Two small motors in a robot's forearm each drive a toothed belt. Each motor pulley has a fixed rim on the motor's side only. The belt is endless and is slid on from the open side after the motor is in place. Something must then keep it from running off there.

- Pulley: 27.5 mm across its tooth tops, toothed face 10.5 mm wide, belt 9 mm wide.
- The belt's back stands 1.7 mm over the tooth tops.
- The pulley's open face has two M3 threaded holes, 17.5 mm apart across the axis.
- The motor shaft ends 4.5 mm below that face.
- A cover lies 4.9 mm in front of the face.
- Up to 3,000 rpm, starting and stopping all day.
- Must come off for a belt change.
- 1,200 a year.

The belt only brushes this side, so a thin disc will do: 1 mm mild steel, cut by laser.

Its diameter is 31.5 mm, which is 2 mm over the tooth tops all round and so a little higher than the belt's back. The belt cannot climb over it.

The shaft ends below the pulley's face, so the disc needs no centre hole. Two 3.4 mm holes match the threads. With low button heads, 1.65 mm high, disc and screws take 2.65 of the 4.9 mm under the cover.

Taking out two screws frees the belt without moving the pulley on its shaft. The screws get thread lock, as the motor reverses all day.

The disc is tumbled so that its edge does not fray the belt, then zinc plated.

CAD program (CadQuery, mm):

```python
"""Motor pulley rim."""

import math
import cadquery as cq


def polar(r, degrees, centre=(0, 0)):
    return centre[0] + r * math.cos(math.radians(degrees)), centre[1] + r * math.sin(math.radians(degrees))


def circle_of(count, d, start=0, centre=(0, 0)):
    return [polar(d / 2, start + k * 360 / count, centre) for k in range(count)]


CLEARANCE = {3: 3.4, 4: 4.5, 5: 5.5, 6: 6.6, 8: 9, 10: 11, 12: 13.5, 14: 15.5}  # ISO 273, medium
BELT_PITCH = 5
PITCH_LINE = 0.57
J5_TEETH = (18, 27)
RIM_SHEET = 1


def pulley_radius(teeth):
    return teeth * BELT_PITCH / math.tau - PITCH_LINE


RIM_SCREWS = circle_of(2, 17.5, 90)

result = (
    cq.Workplane("XY")
    .circle(pulley_radius(J5_TEETH[0]) + 2)
    .pushPoints(RIM_SCREWS)
    .circle(CLEARANCE[3] / 2)
    .extrude(RIM_SHEET)
)
```
